Between each TO-220F transistor and the aluminium stem that cools it, something must fill the air gaps, pass up to 3 W and add insulation. The transistor's back is 10.2 mm wide and runs from 12.6 mm below its M3 clamp screw to 3.3 mm above it; a neighbour sits 12.5 mm to the side on the same stem, and the stem's root radius starts 3.6 mm above the screw. Six go into each supply, so 1,200,000 are needed a year.

Filled silicone sheet, 0.25 mm thick, yields under the clamp screw and fills the roughness of both faces. If it conducts 1 W/mK, 3 W through about 160 mm² costs some 5 K.

The pad is 12 mm wide, which gives 0.9 mm beyond the package on each side and still leaves 0.5 mm to the next pad. It runs from 13.5 mm below the screw to 3.5 mm above it. That covers the whole back and stops short of the stem's root radius, where it would be pinched.

The screw hole is 3.2 mm. A plain outline with 1 mm corners can be cut in one stroke on a steel-rule die, which suits more than a million a year.

CAD program (FreeCAD, mm):

```python
"""Thermal pad. About its screw hole."""

import FreeCAD as App
import Part
from FreeCAD import Vector

PAD_T = 0.25

pad = Part.makeBox(12, 17, PAD_T, Vector(-6, -13.5, 0))
corners = [e for e in pad.Edges if abs(e.tangentAt(e.FirstParameter).z) > 0.99]
pad = pad.makeFillet(1, corners)
pad = pad.cut(Part.makeCylinder(1.6, PAD_T + 2, Vector(0, 0, -1)))

result = pad
Part.show(result)
```
